- Top bar of a fork carriage to ISO 2328 class 2A. Two forks hang on it and slide sideways by hand.
- Datum: top edge, front face, middle of the width.
- Profile at the top front: lip 16 mm thick, 13 mm high. Carriage width 750 mm.
- Fork hooks: 90 mm wide. A sprung 10 mm pin in each locks it with the forks 470, 540, 620, 680 or 720 mm apart over their outsides; each fork is 122 mm wide.
- End stops for the hooks: M10 screws, 28 mm behind the front face.
- Two upright roller plates join the rear face, 205 to 235 mm from the middle.
- Camera on the rear face: two M5 screws, 38 mm each side of the middle, 116 mm down.
- Load for each fork: 13.6 kN forward and 9.8 kN down on the lip.
- 200 a year.

This is a beam with a precise rail along its top, so I saw it from S355 bar and mill the profile.

The section is 138 x 40 mm. At the widest setting a fork pulls 64 mm outside its roller plate: 13.6 kN x 64 mm gives about 26 MPa in the 125 mm below the lip. The height also brings the rear face 22 mm below the camera's screws. The lip sees about 38 MPa at its root, with three pin notches taken off the hook's width.

Ten notches, 10.4 mm wide, stand 174, 209, 249, 279 and 299 mm from the middle. They cut through the lip and 9 mm into the ledge behind it, so that the 10 mm pin drops in easily.

Four M10 threads in the ledge, 121 and 352 mm from the middle, take the stops. They hold each hook between its innermost and outermost notch. Two M5 threads, 12 mm deep, take the camera.

CAD program (build123d, mm):

```python
"""Upper bar. The origin lies in the middle of the width, 488 below the top edge and 85 behind the front face; y points forward and z up."""

import math
from build123d import *

BAR_Y, BAR_T, BAR_HALF, BAR_BOTTOM, BAR_SPAN, LIP_T, LIP_H = 45, 40, 375, 81, 407, 16, 13
BAR_TOP, BAR_FACE = BAR_BOTTOM + BAR_SPAN, BAR_Y + BAR_T
UPPER_BAR_H = 138
FORK_W = 122
FORK_SPACINGS = (470, 540, 620, 680, 720)
NOTCHES = [(w - FORK_W) / 2 for w in FORK_SPACINGS]
HOOK_W = 90
NOTCH_W = 10.4
NOTCH_DEEP = 9
FORK_STOP_Y = BAR_Y + 12
FORK_STOPS = [s * x for s in (1, -1) for x in (NOTCHES[0] - HOOK_W / 2 - 8, NOTCHES[-1] + HOOK_W / 2 + 8)]
CAMERA_SCREWS = [(s * 38, 372) for s in (1, -1)]
COARSE = {3: 0.5, 4: 0.7, 5: 0.8, 6: 1, 8: 1.25, 10: 1.5, 12: 1.75, 16: 2, 20: 2.5}
SIDES = (1, -1)
CUT = Mode.SUBTRACT
UP = (0, 0, 1)
DOWN = (0, 0, -1)
AHEAD = (0, 1, 0)


def sin(a):
    return math.sin(math.radians(a))


def cos(a):
    return math.cos(math.radians(a))


def tan(a):
    return sin(a) / cos(a)


def bend_at(before, corner, after, radius):
    """Start, middle and end of the arc that rounds a corner."""
    a, b = (before - corner).normalized(), (after - corner).normalized()
    half = a.get_angle(b) / 2
    return corner + a * (radius / tan(half)), corner + (a + b).normalized() * (radius / sin(half) - radius), corner + b * (radius / tan(half))


def rounded(points, radii, closed):
    """Lines through the points, with an arc at each that has a radius."""
    stops = [bend_at(points[k - 1], p, points[(k + 1) % len(points)], r) if r else (p,) for k, (p, r) in enumerate(zip(points, radii))]
    edges = []
    for here, there in zip(stops, stops[1:] + [stops[0] if closed else None]):
        if len(here) == 3:
            edges.append(Edge.make_three_point_arc(*here))
        if there and (there[0] - here[-1]).length > 1e-6:
            edges.append(Edge.make_line(here[-1], there[0]))
    return Wire(edges)


def block(x0, x1, y0, y1, z0, z1, radius=0, about=Axis.Z, mode=Mode.ADD):
    box = Solid.make_box(x1 - x0, y1 - y0, z1 - z0, Plane((x0, y0, z0)))
    add(box.fillet(radius, box.edges().filter_by(about)) if radius else box, mode=mode)


def turned(profile, at=(0, 0, 0), way=UP, mode=Mode.ADD):
    """Revolves a profile of (radius, height) or (radius, height, corner radius)."""
    face = Face(rounded([Vector(p[0], 0, p[1]) for p in profile], [p[2] if len(p) > 2 else 0 for p in profile], True))
    add(Plane(at, z_dir=way) * Solid.revolve(face, 360, Axis.Z), mode=mode)


def tap(d, at, way, depth, pitch=None):
    """A blind tapped hole, drilled three pitches deeper than its thread."""
    pitch = pitch or COARSE[d]
    core, end = (d - pitch) / 2, depth + 3 * pitch
    turned([(0, 0), (d / 2, 0), (d / 2, depth), (core, depth), (core, end), (0, end + core / tan(59))], at, way, CUT)


with BuildPart() as part:
    block(-BAR_HALF, BAR_HALF, BAR_Y, BAR_FACE, BAR_TOP - UPPER_BAR_H, BAR_TOP)
    block(-BAR_HALF, BAR_HALF, BAR_Y, BAR_FACE - LIP_T, BAR_TOP - LIP_H, BAR_TOP, mode=CUT)
    for x in (s * n for s in SIDES for n in NOTCHES):
        block(x - NOTCH_W / 2, x + NOTCH_W / 2, BAR_Y, BAR_FACE, BAR_TOP - LIP_H - NOTCH_DEEP, BAR_TOP, mode=CUT)
    for x in FORK_STOPS:
        tap(10, (x, FORK_STOP_Y, BAR_TOP - LIP_H), DOWN, 20)
    for x, z in CAMERA_SCREWS:
        tap(5, (x, BAR_Y, z), AHEAD, 12)

result = part.part
```
